- A walking toy of 160 g stands on one foot at a time. This part reaches inward from the foot and keeps the toy from tipping to the middle.
- Datum: the inner face of the foot rail, at the line of its holes. The floor is 3.5 mm below that line.
- The rail is 4 mm thick, with two 4 mm through holes 7 mm apart.
- The toy's middle plane lies 29.5 mm inward. Support must reach at least 10 mm past it.
- Farther in than 13 mm, the other foot's matching part swings over, about 10 mm above the floor.
- Worst load: the toy's whole weight, 1.6 N, at the inner tip.
- Pushed on and pulled off by a child; used on tables, dry.
- Quantity: 120,000 a year.

Reaching 10 mm past the middle needs at least 39.5 mm. I take 46 mm, which gives about 16 mm past it.

A blade 2.2 mm thick and 6.2 mm wide lies flat on the floor and tapers over its last 18 mm. A ridge on top stiffens it. Even near the root the blade stands only about 5 mm high, so the other foot clears it. The blade steps down from the line of the holes to the floor, and the step is filled in below.

The root is a block 12 mm wide and 7 mm high that bears on the rail. Two hexagonal pegs, 4.16 mm over the corners and 3.8 mm long, bite in the rail's holes. With all the weight at the tip they share 1.6 × 46 = 74 N mm, about 7 MPa each, which ABS carries easily. Two smaller hexagonal studs stand on the block.

The piece is injection moulded, with the parting following the blade's step.

The model, in CadQuery:

```python
"""Rear prong."""

import math
import cadquery as cq

PITCH, HOLE, R, T = 7, 4, 3.5, 4  # hole pitch, hole, half width and thickness of a bar
DRAFT = 1.5
EDGE = 0.4
GRIP, PEG_LAND = 3.8, 2.9  # length of a peg or of a pin's hexagon, and of a peg's parallel part
BITE = 0.16  # how much wider than its hole a hexagon is over its corners
PRONG_LENGTH, PRONG_BLOCK, PRONG_T, PRONG_CRANK = 46, 4.4, 2.2, (6, 11, -2.4)
PRONG_HALF, PRONG_TAPER = 3.1, 28
PRONG_TIP = 2  # radius
PRONG_RIDGE = [(1, 2.45, 1.3, 1.6), (8, 2.45, 1.3, 1.5), (PRONG_TAPER, 2.45, 1.3, 0), (PRONG_LENGTH - 2, 1.3, 0.8, -1)]  # x, half widths of foot and top, height

LEFT, RIGHT = SIDES = 1, -1


def plate(outline, thickness=T, edge=EDGE):
    """A bar that is drafted both ways from its middle, with broken edges."""
    bar = outline.extrude(thickness / 2, taper=DRAFT).mirror("XY", union=True)
    return bar.faces("<Z or >Z").edges().chamfer(edge)


def cranked(bar, start, end, aside):
    """The bar with a double bend that sets what lies beyond end aside along z."""
    mitre = math.atan2(aside, end - start) / 2
    normal = (math.cos(mitre), 0, math.sin(mitre))
    size = 4 * PRONG_LENGTH

    def beyond(x):
        return cq.Workplane(cq.Plane((x, 0, 0), (0, 1, 0), normal)).rect(size, size).extrude(size)

    near = bar.cut(beyond(start))
    far = bar.intersect(beyond(end)).translate((0, 0, aside))
    section = near.faces(">X").val().outerWire()
    bend = cq.Solid.makeLoft([section, section.translate(cq.Vector(end - start, 0, aside))], True)
    return near.union(far).union(cq.Workplane(obj=bend))


def hex_loft(at, way, levels):
    """A hexagon through (radius over the corners, height) levels; two of its corners lie along y."""
    base = cq.Workplane(cq.Plane(at, (0, 1, 0), way))
    wires = [base.workplane(offset=z).polygon(6, 2 * corner).val() for corner, z in levels]
    return cq.Workplane(obj=cq.Solid.makeLoft(wires, True))


def hex_peg(at, way, d=HOLE, length=GRIP, sunk=0.6):
    """A hexagonal peg, whose corners bite into a round hole of diameter d."""
    r = (d + BITE) / 2
    return hex_loft(at, way, [(r, -sunk), (r, min(length - 0.6, PEG_LAND)), (0.87 * r, length)])


def make_front_prong():
    """A ridged blade that lies on the floor and reaches past the middle plane, so that the robot stands on one foot."""
    start, end, aside = PRONG_CRANK

    block = cq.Workplane("XY").center(PRONG_BLOCK / 2, 0).rect(PRONG_BLOCK, 2 * (PITCH - 1))
    prong = plate(block, 2 * R)

    # the blade's flanks run tangent into its round tip
    tip = PRONG_LENGTH - PRONG_TIP
    run = tip - PRONG_TAPER
    angle = math.acos(-PRONG_TIP / math.hypot(run, PRONG_HALF)) - math.atan2(PRONG_HALF, run)
    x, y = tip + PRONG_TIP * math.cos(angle), PRONG_TIP * math.sin(angle)
    blade = (
        cq.Workplane("XY")
        .moveTo(1, -PRONG_HALF)
        .lineTo(PRONG_TAPER, -PRONG_HALF)
        .lineTo(x, -y)
        .threePointArc((PRONG_LENGTH, 0), (x, y))
        .lineTo(PRONG_TAPER, PRONG_HALF)
        .lineTo(1, PRONG_HALF)
        .close()
    )
    prong = prong.union(cranked(plate(blade, PRONG_T), *PRONG_CRANK))

    ridge = [
        cq.Wire.makePolygon([cq.Vector(*p) for p in [(x, -foot, -1.9), (x, foot, -1.9), (x, top, z), (x, -top, z)]], close=True)
        for x, foot, top, z in PRONG_RIDGE
    ]
    prong = prong.union(cq.Workplane(obj=cq.Solid.makeLoft(ridge, True)))

    side = (
        cq.Workplane("XZ")
        .polyline([(0, -T), (0, 0), (start, 0), (end, aside), (end, -T)])
        .close()
        .extrude(PITCH, both=True)
    )
    root = cq.Workplane("XY").center(end / 2 + 1, 0).rect(end, 2 * 2.6).extrude(R, taper=DRAFT).mirror("XY")
    prong = prong.union(root.intersect(side))

    for way in SIDES:
        prong = prong.union(hex_peg((0, way * PITCH / 2, 0), (-1, 0, 0)))
    return prong


prong = make_front_prong()
for way in SIDES:
    prong = prong.union(
        hex_loft((PRONG_BLOCK / 2, way * PITCH / 2, 0), (0, 0, 1), [(1.8, R - 0.5), (1.72, R + 3.8), (1.3, R + 4.2)])
    )

result = prong
```
